- Carries drive along a robot's forearm, between a gear shaft at the rear and another at the wrist.
- Datum: the rear shaft's shoulder. The front shaft's shoulder faces it at 744 mm.
- Both shafts end in male splines, module 0.6, 23 teeth: from 8 to 26 and from 720 to 736. The front one leads with an 11.5 mm nose, from 712.
- Around it: a turning tube of 30 mm bore. A plastic bush for a 20 mm shaft goes on the front end.
- Torque 25 N m peak, at 2,470 rpm.
- The aluminium forearm outgrows steel when it warms by up to 40 K.
- The wrist is pushed on blind.
- 1,200 a year.

At this length speed matters more than torque. A tube 20 mm outside and 12 inside, supported at its ends, begins to whirl at about 5,100 rpm, twice the working speed. It comes as drawn 42CrMo4 tube, already tempered, so it needs only turning and splining.

The shaft is 743 mm long and floats 0.5 mm at each end. Over 40 K aluminium grows about 0.3 mm more than steel, so the ends never bind.

Each end has a splined socket 24 mm deep. A relief 4 mm long and 15.6 across lies behind it, for the slotting tool to run out. That relief is the thinnest section: 16 × 25,000 × 20 / (π × (20⁴ − 15.6⁴)) = 25 MPa.

The front shaft's nose enters the socket 8 mm before the teeth meet, and a small chamfer opens each mouth. The splines stay soft, with a little side play, so they slide.

The model, in CadQuery:

```python
"""Twist shaft, along z toward the wrist; z = 0 is its rear end, 0.5 in front of the rear shaft's shoulder."""

import math
import cadquery as cq


def polar(radius, angle, centre=(0, 0)):
    return centre[0] + radius * math.cos(math.radians(angle)), centre[1] + radius * math.sin(math.radians(angle))


PRESSURE_ANGLE = 20
SPLINE_PLAY = 0.04  # in modules, off a spline's teeth and again off its socket's; all splines stay soft
CHIP_ROOM = 4  # width of the relief that a slotted keyway or spline runs out into
TWIST_SPLINE = (0.6, 23)
END_FLOAT = 0.5  # at each end of the steel shafts, since the aluminium forearm shrinks and grows more
TWIST_SHAFT = dict(d=20, bore=12, start=237 + END_FLOAT, end=981 - END_FLOAT, spline=TWIST_SPLINE, socket=24, relief=15.6)
SOCKET_MOUTH = 0.8


def half_tooth(module, count, radius, backlash):
    """Half the angle (radians) that an involute tooth covers at a radius."""
    pressure = math.radians(PRESSURE_ANGLE)
    here = math.acos(min(1, module * count / 2 * math.cos(pressure) / radius))
    return (math.pi * module / 2 - backlash) / (module * count) + math.tan(pressure) - pressure - math.tan(here) + here


def socket_outline(module, count):
    """The slotted profile that takes a splined shaft."""
    radii = [module * (count / 2 + k) for k in (-1.1, -0.35, 0.4, 1.15)]
    flank = [(r, math.degrees(half_tooth(module, count, r, -SPLINE_PLAY * module))) for r in radii]
    tooth = [(r, -a) for r, a in flank] + flank[::-1]
    return [polar(r, a + 360 * k / count) for k in range(count) for r, a in tooth]


shaft = TWIST_SHAFT

r, bore, length = shaft["d"] / 2, shaft["bore"] / 2, shaft["end"] - shaft["start"]
socket = shaft["socket"]

tube = (
    cq.Workplane("XZ")
    .polyline([(bore, SOCKET_MOUTH), (bore + SOCKET_MOUTH, 0), (r, 0), (r, length), (bore + SOCKET_MOUTH, length), (bore, length - SOCKET_MOUTH)])
    .close()
    .revolve(360, (0, 0), (0, 1))
)

for start in (socket, length - socket - CHIP_ROOM):
    tube = tube.cut(cq.Workplane("XY", origin=(0, 0, start)).circle(shaft["relief"] / 2).extrude(CHIP_ROOM))

for start in (0, length - socket):
    tube = tube.cut(cq.Workplane("XY", origin=(0, 0, start)).polyline(socket_outline(*shaft["spline"])).close().extrude(socket))

result = tube
```
